Between a motor's rear bracket and its plastic cover we need a seal against coolant mist (IP55, up to 80 °C), 50,000 a year.

The faces stand 1.15 mm apart once the cover touches down. From the motor's axis:

- The bracket's face is a 58.8 mm square with its corners cut back for bolt heads; the cover's lip overhangs it by 0.6 mm all round.
- A round step of 51 mm diameter rises inside.
- The cover touches down on two feet, from x = 27.4 to 28.3 on either side, 17 mm long.
- Four M3 screws pass at (±25.5, ±13.5), inside tubes that are open to the weather at the back. Their threaded holes run right through the bracket into the motor; a compound coated on the threads seals them. The tubes' feet, 5.8 mm across, end level with the cover's face.

Water will run down those tubes, and must not get into the encoder.

The mist is oily, so I choose nitrile rubber. At 1.5 mm thick it is squeezed to 1.15 mm, or 23%. The cover's feet set that squeeze, so overtightening does not crush it.

The screw tubes are the likely leak. I run the rubber right round each screw with a 3.4 mm hole, and the tube's foot presses on it. The coated threads close the way on through the bracket. Water in a tube then stays there, and no separate rings are needed.

The outline follows the bracket but stops 0.2 mm inside the lip's edge. Inside, it clears the round step by 0.2 mm, which also centres it during assembly. Notches for the two feet have the same play.

Outside those notches only 1.3 mm of rubber is left. That is too narrow to cut cleanly with a steel-rule die, so the gasket is compression moulded.

The model, in CadQuery:

```python
"""Gasket. It closes round each screw, so that what water runs down a screw's tube stays there."""

import cadquery as cq

body_half, top_half, side_half = 29.5, 18.5, 16
knee, knee_r, body_corner = (19.5, 20), 4, 1
m3_clear = 3.4
rear_web_d = 51
gasket_t = 1.5
cover_wall = 2
cover_inset = 0.1
lip_out = 0.5
cover_screw_x = 25.5
cover_screw_y = 13.5
land_t, land_length, gasket_play = 0.9, 17, 0.2  # two lands reach the bracket and limit the gasket's squeeze
land_x = body_half - cover_inset - cover_wall


def four(x, y):
    return [(x, y), (-x, y), (-x, -y), (x, -y)]


cover_holes = four(cover_screw_x, cover_screw_y)


def body(height, inset=0, corner=body_corner):
    quarter = [(body_half, side_half), knee, (top_half, body_half)]
    upper = quarter + [(-x, y) for x, y in reversed(quarter)]
    outline = cq.Workplane("XY").polyline(upper + [(-x, -y) for x, y in upper]).close()
    if inset:
        outline = outline.offset2D(-inset, "intersection")
    knee_reach = 30  # the knees lie within this distance of the axis, the corners beyond it
    return (
        outline.extrude(height)
        .edges("|Z")
        .filter(lambda e: e.Center().Length > knee_reach)
        .fillet(corner)
        .edges("|Z")
        .filter(lambda e: e.Center().Length < knee_reach)
        .fillet(knee_r + inset)
    )


web_opening = cq.Workplane("XY").circle(rear_web_d / 2 + gasket_play).extrude(gasket_t)
land_opening = (
    cq.Workplane("XY")
    .rect(2 * (land_x + land_t + gasket_play), land_length + 2 * gasket_play)
    .extrude(gasket_t)
    .edges("|Z")
    .fillet(gasket_play)
)
screw_holes = cq.Workplane("XY").pushPoints(cover_holes).circle(m3_clear / 2).extrude(gasket_t)

gasket = (
    body(gasket_t, gasket_play - lip_out, body_corner + lip_out)
    .cut(web_opening)
    .cut(land_opening)
    .cut(screw_holes)
)

result = gasket
```
